This part closes the back of a robot's elbow, where leads enter the forearm joint, together with the motor space beside it. It must come away as one cover with the sheet box round that motor.

Take the forearm joint's axis on the elbow's rear face as datum. The round rim there is 152 mm across with a 116 mm opening, and has four M4 threads on a 134 mm circle, at 45° to the level. A foam gasket on it squeezes to 2 mm. The motor box is a U of 1.5 mm sheet, open toward the joint. It is 127 mm high outside, its closed side lies 222.5 mm to the left as seen from the robot's front, its outer bends have 3 mm radius, and it ends level with the squeezed gasket. Its legs end 83 mm left of the axis below and 109 mm above. From there to the gasket, the casting's ledges lie 2.5 to 4 mm short of the lid. The motor stops 20 mm short of the rim's face. Welding spatter and splashes reach this side. 800 a year.

Since lid and box come off together, I make the lid a flat plate and weld it to the end of the box. The same 1.5 mm DC01 on both sides of the seam heats evenly. It is laser cut, welded and then powder coated with the box.

The left part is 127 mm high with 3 mm corners, exactly the box's outside, so the edges lie flush for a TIG corner seam. Toward the joint the outline widens to 148 mm and rounds off at 70 mm radius, which covers the gasket and stays just inside the cast rim.

Four 4.5 mm holes meet the M4 threads and press the foam evenly round the opening. The foam doesn't reach the box's legs, so a bead of silicone sealant, laid from outside once the cover is screwed down, closes the gap over the ledges. It is cut before the cover comes off. The motor ends 22 mm below the sheet, so the lid can stay flat. The outer edge is broken by 0.3 mm for the hands that lift it off.

The model, in OpenSCAD:

```openscad
// Rear lid. z is the forearm joint's axis and points out of the elbow; z = 0 is the lid's inner face, 2 mm behind the rim's face. The motor box lies toward -x, and y points down.

$fn = 180;
eps = 0.01;

BREAK = 0.3;  // on cut edges that a hand meets
CLEAR = 4.5;  // M4

// the belt case of axis 4
case_left = -221;
case_half = 60;

cover_thick = 1.5;
BOX_EDGE = case_half + 2 + cover_thick;

thick = 1.5;
left = case_left - cover_thick;
left_r = 3;
half = 74;
right_r = 70;
neck = [-63, BOX_EDGE];  // where the box's edge meets the shoulder's slope
shoulder = [-35, half];
shoulder_r = 30;
slope = atan2(shoulder.y - neck.y, shoulder.x - neck.x);

hole_pcd = 134;
hole_count = 4;

module box_end() {
    hull() {
        for (s = [-1, 1])
            translate([left + left_r, s * (BOX_EDGE - left_r)])
                circle(left_r);
        translate([shoulder.x, -BOX_EDGE])
            square([-shoulder.x, 2 * BOX_EDGE]);
    }
}

module elbow_end() {
    inner = 2 * neck - shoulder;  // the slope runs on into the box end
    hull() {
        for (s = [-1, 1]) {
            translate([half - right_r, s * (half - right_r)])
                circle(right_r);
            translate([shoulder.x + shoulder_r * tan(slope / 2), s * (half - shoulder_r)])
                circle(shoulder_r);
        }
        polygon([[inner.x, -inner.y], [0, 0], [inner.x, inner.y]]);
    }
}

// A convex plate with its upper edge chamfered.
module plate() {
    hull() {
        linear_extrude(thick - BREAK)
            children();
        linear_extrude(thick)
            offset(delta = -BREAK)
                children();
    }
}

difference() {
    union() {
        plate() box_end();
        plate() elbow_end();
    }
    for (k = [0 : hole_count - 1])
        rotate([0, 0, 45 + 360 * k / hole_count])
            translate([hole_pcd / 2, 0, -eps])
                cylinder(d = CLEAR, h = thick + 2 * eps);
}
```
